On this pin, one arm of a spraying drone folds by hand through up to 112.5°. It also draws the hinge's friction brake together. Datum: middle of the arm's knuckle, z along the pin.

- Knuckle: lined bush, 10 mm bore, z = ±15.
- Above: a loose thrust bush, bore 10.05 mm, whose top at z = 27 must be pressed down. It slides in the upper ear, z = 15.2 to 26.
- Below: a fixed ear, 10 mm reamed hole, z = -16 to -26.
- Under the ear: a disc spring, bore 8.2 mm, 1.2 mm high when set, then an M8 lock nut 9.2 mm high.
- Load: about 3.7 kN across the pin at the knuckle in full flight, and 1.1 kN along it from the brake.
- The fitter sets the brake with two spanners.
- Wet, with fertiliser and spray. 240 a year.

The pin is bearing, beam and brake bolt in one. It is turned from 17-4PH stainless bar, bought in condition H1150, and passivated; nothing is hardened afterwards. The cheaper 420 resists clean water, but the chlorides in fertiliser pit it. 17-4PH resists about as well as 304 and in this condition yields above 700 MPa, 2.7 times the bending stress below.

The shank is 9.96 mm, to turn freely in the 10 mm bush. With the load spread over the knuckle and the ears centred 21 mm either side, bending is 25 N m, about 255 MPa.

The head is 14 mm across and presses on the thrust bush. The shank measures 51.5 mm under it and so ends 1.5 mm inside the lower ear. That matters: the spring's 8.2 mm bore can't pass the shoulder, so a shank that reached out of the ear would catch the spring and take the nut's force itself, and the brake would stay slack.

From there an M8 thread runs to 65 mm, which leaves about 1.5 mm beyond the nut. A 2 mm relief lets the threading tool run out. Two flats, 12 mm apart, hold the head while the nut is set.

CAD program (FreeCAD, mm):

```python
"""Hinge pin, of 17-4PH stainless, condition H1150, passivated. Here z = 0 is the underside of its head, which lies at z = 27 from the brief's datum."""

import FreeCAD as App
import Part
from FreeCAD import Vector

LEAD_IN = 0.5
PIN_D = 10
SIDES = (1, -1)


def turned(profile):
    """A profile of (diameter, place along the axis), revolved."""
    points = [Vector(0, d / 2, h) for d, h in profile]
    section = Part.Face(Part.makePolygon(points + points[:1]))
    return section.revolve(Vector(0, 0, 0), Vector(0, 0, 1), 360)


PIN_SHANK, PIN_THREAD, PIN_BEARING, PIN_LEN, RELIEF_W = PIN_D - 0.04, 8, 51.5, 65, 2
PIN_RELIEF, PIN_FLATS = 6.2, 12
HINGE_PIN = [(0, 4), (13, 4), (14, 3.5), (14, 0), (PIN_SHANK, 0), (PIN_SHANK, LEAD_IN - PIN_BEARING), (PIN_SHANK - 2 * LEAD_IN, -PIN_BEARING),
             (PIN_RELIEF, -PIN_BEARING), (PIN_RELIEF, -PIN_BEARING - RELIEF_W), (PIN_THREAD, -PIN_BEARING - RELIEF_W),
             (PIN_THREAD, 0.8 - PIN_LEN), (PIN_THREAD - 1.6, -PIN_LEN), (0, -PIN_LEN)]

pin = turned(HINGE_PIN)
for s in SIDES:
    pin = pin.cut(Part.makeBox(16, 4, HINGE_PIN[0][1] - 1, Vector(-8, s * (PIN_FLATS / 2 + 2) - 2, 1)))

result = pin
Part.show(result)
```
